The print bed's plates rest on cross members between two long steel beams. Please design the cross member; one type should serve everywhere.

The beams are 60 high and stand 1,800 apart, face to face; your top must be level with theirs. Datum: your top's centre. The plates are 12 thick and are held by countersunk M8 x 20 screws, at 250 and 750 each way along you. Where two plates meet over you, there is a row of screws 25 to either side of the middle; elsewhere there is only one such row.

Members lie 300 to 350 apart. Together they carry 2 t, evenly spread over the 4 x 2 m bed, and sag should stay under 1 mm. Indoors, dry. 275 a year.

A hollow section gives a wide flat top for two rows of screws and stays stiff at only 60 high. I take 100 x 60 x 8 tube in S235, sawn square to 1,800 and welded between the beams.

The wall comes from the screws. An M8 x 20 leaves 8 below the plate, so a wall of 8 is threaded right through and needs no nuts inside. The eight threads are cut after welding, at 25 either side of the middle. Away from the seams one row stays empty, which costs less than a second type.

Each member takes 0.35 x 1.8 m of bed, about 1.5 kN. Taken as simply supported, with I = 1.07 million mm⁴, rounded corners included, it sags 5 x 1,545 x 1,800³ / (384 x 210,000 x 1.07 million) = 0.52 mm. The welded ends reduce that. It is painted after welding.

CAD program (build123d, mm):

```python
"""Bed rib. The origin is the tube's middle, 30 below the datum at its top's centre; y is up, and z runs along the tube."""

from collections import namedtuple
from build123d import *

BED_W = 2000
STOCK = 3
LEAD_IN = 0.6
PITCH = {3: 0.5, 4: 0.7, 5: 0.8, 6: 1, 8: 1.25, 10: 1.5, 12: 1.75, 16: 2, 20: 2.5, 24: 3}
CENTRE = ((0, 0),)
SUB = Mode.SUBTRACT


def facing(way, x=0, y=0, z=0):
    """A frame at that point whose z looks that way."""
    normal = [(way[1] == a) * (1 if way[0] == "+" else -1) for a in "XYZ"]
    return Plane((x, y, z), x_dir=(0, 1, 0) if way[1] == "X" else (1, 0, 0), z_dir=normal).location


def up(z):
    return Pos(0, 0, z)


def corners(w, h, x=0, y=0):
    return [(x + i * w / 2, y + j * h / 2) for i, j in ((1, 1), (-1, 1), (-1, -1), (1, -1))]


def row(pitch, count, middle=0):
    return [middle + pitch * (k - (count - 1) / 2) for k in range(count)]


def disc(d, x=0, y=0):
    return Face(Wire.make_circle(d / 2, Plane((x, y, 0))))


def outline(points, r=0):
    face = Face(Wire.make_polygon([(x, y, 0) for x, y in points]))
    face = face if face.normal_at().Z > 0 else Face(Wire.make_polygon([(x, y, 0) for x, y in points[::-1]]))
    return face.fillet_2d(r, face.vertices()) if r else face


def oblong(w, h, r=0, x=0, y=0):
    return outline(corners(w, h, x, y), r)


def pierced(face, *openings):
    return Face(face.outer_wire(), [o.outer_wire() for o in openings])


def prism(face, z0, z1):
    return Solid.extrude(up(z0) * face, (0, 0, z1 - z0))


def rod(d, z0, z1, x=0, y=0):
    return Solid.make_cylinder(d / 2, z1 - z0, Plane((x, y, z0)))


def ring(d, bore, z0, z1):
    return prism(pierced(disc(d), disc(bore)), z0, z1)


def revolved(points, r=0):
    """A solid about z from its section (radius, z)."""
    return Solid.revolve(Plane.XZ * outline(points, r), 360, Axis.Z)


Cut = namedtuple("Cut", "kind at d depth spots bore pitch", defaults=(CENTRE, 0, 0))


def cutter(cut):
    if isinstance(cut.d, tuple):
        return prism(oblong(*cut.d), *((0, cut.depth) if cut.kind == "face" else (-cut.depth, cut.depth)))
    if cut.kind == "face":
        return ring(cut.d, cut.bore, 0, cut.depth) if cut.bore else rod(cut.d, 0, cut.depth)
    r, pitch = cut.d / 2, cut.pitch or PITCH.get(cut.d, 0)
    wall = {"seat": [(r, -cut.depth), (r, -LEAD_IN), (r + 2 * LEAD_IN, LEAD_IN)],
            "fit": [(r - 0.25, -cut.depth), (r - 0.25, LEAD_IN - cut.depth), (r, LEAD_IN - cut.depth), (r, 0.5)],
            "cone": [(r, -cut.depth), (r, r - cut.bore / 2), (cut.bore / 2 + 1, 1)],
            "tap": [(r - pitch / 2, -cut.depth - 2 * pitch), (r - pitch / 2, -cut.depth), (r, -cut.depth), (r, 0.5)],
            "sink": [(r, -cut.depth), (r, 2 * STOCK)], "laser": [(r, -cut.depth), (r, cut.depth)]}.get(cut.kind, [(r, -cut.depth), (r, 0.5)])
    return revolved([(0, wall[0][1]), *wall, (0, wall[-1][1])])


def machine(cuts):
    """Takes these features out of the part that is being built."""
    for batch in ([c for c in cuts if c.kind == "face"], [c for c in cuts if c.kind != "face"]):
        if batch:
            add([c.at * Pos(*spot) * tool for c in batch for tool in [cutter(c)] for spot in c.spots], mode=SUB)


def box_tube(w, h, wall, length):
    """Hollow section along z, about its middle."""
    return prism(pierced(oblong(w, h, 2 * wall), oblong(w - 2 * wall, h - 2 * wall, wall)), -length / 2, length / 2)


BED_PITCH = 50
BED_TUBE = (100, 60, 8)
RIB_SCREWS = row(500, 4)
TUBE_TOP = facing("+Y", y=BED_TUBE[1] / 2)
BED_RIB_CUTS = [Cut("nut", TUBE_TOP, 8, BED_TUBE[2], [(x, y) for x in row(BED_PITCH, 2) for y in RIB_SCREWS])]

with BuildPart() as rib:
    add(box_tube(*BED_TUBE, BED_W - 2 * BED_TUBE[0]))
    machine(BED_RIB_CUTS)

result = rib.part
```
